- A narrow strip of a kiosk's front, beside a glazed service door. The door's upper hinge sits on it.
- Datum: its lower outer corner, at the cabinet's edge.
- Skins end 1 below the datum and begin again at 632 above it. The door's steel plate ends level with the lower skin, its edge at 50 across; leave a joint of 1.5, in line with the one there. Beside the strip the door is a bare pane, its edge at 51 and its face level with the strip's back.
- Three pads on the frame touch its back, each 22 wide and 40 high, centred 37.25 across and 39, 434 and 592 up. The middle one has M4 threads at 424 and 444.
- The hinge leaf is 4 thick; its M4 × 12 screws pass the strip into that pad.
- The neighbouring skins are 1.5 thick, and the lower hinge sits on one of them.
- Load: a 4 kg door and a 100 N downward pull at its free edge give some 45 N across the hinge.
- Outdoors, often touched.
- 40 needed yearly.

Both hinges must stand in one plane, so the strip is 1.5 thick, like the skin under the lower one. It is 48.5 wide and 631 high, which carries on the wanted joint from the door's plate, and leaves 2.5 to its pane and 1 mm above.

The hinge screws clamp leaf and strip onto the middle pad with 6.5 of thread, so the frame carries the door and the strip is only squeezed. Two 4.5 holes, 37.25 from the edge, are all it needs. The outer pads hold its ends by adhesive, so no screw heads show.

It is cut from 304 and left bare, since it is often touched and such a small strip costs little in stainless. Its long outer edge is the cabinet's corner, where a square cut edge can cut a hand, so all edges of its outline are broken by 0.3, front and back. Those of the holes lie hidden between the hinge leaf and the pad.

CAD program (OpenSCAD, mm):

```openscad
// Hinge stile, seen from outside: x runs from the cabinet's middle, y from the floor, and the back lies on z = 0. The brief's datum is at (-650, 1376).

$fn = 96;

WIDTH = 1300;
SILL = 1375;
HEAD = 2008;
SKIN = 1.5;
SEAM = 1.5;
EDGE_BREAK = 0.3;  // on the cut edges that a hand meets
SERVICE_DOOR = [-600, -346];
SERVICE_HINGES = [1098, 1810];
HINGE_PITCH = [24, 20];
CLEAR_4 = 4.5;
eps = 0.01;

SERVICE_PIN = SERVICE_DOOR[0] - SEAM / 2;
thickness = SKIN;

// A box between two corners, with all its edges chamfered
module chamfered_box(low, high, c) {
    hull()
        for (inset = [[0, c, c], [c, 0, c], [c, c, 0]])
            translate(low + inset)
                cube(high - low - 2 * inset);
}

module hinge_holes(pin, height, side, diameter) {
    for (a = [-1, 1] * HINGE_PITCH[1] / 2)
        translate([pin + side * HINGE_PITCH[0] / 2, height + a, -eps])
            cylinder(d = diameter, h = thickness + 2 * eps);
}

difference() {
    // All edges of the outline: those round both long sides, and those along the ends
    chamfered_box(
        [-WIDTH / 2, SILL + 1, 0],
        [SERVICE_DOOR[0] - SEAM, HEAD - 1, thickness],
        EDGE_BREAK
    );
    hinge_holes(SERVICE_PIN, SERVICE_HINGES[1], -1, CLEAR_4);
}
```
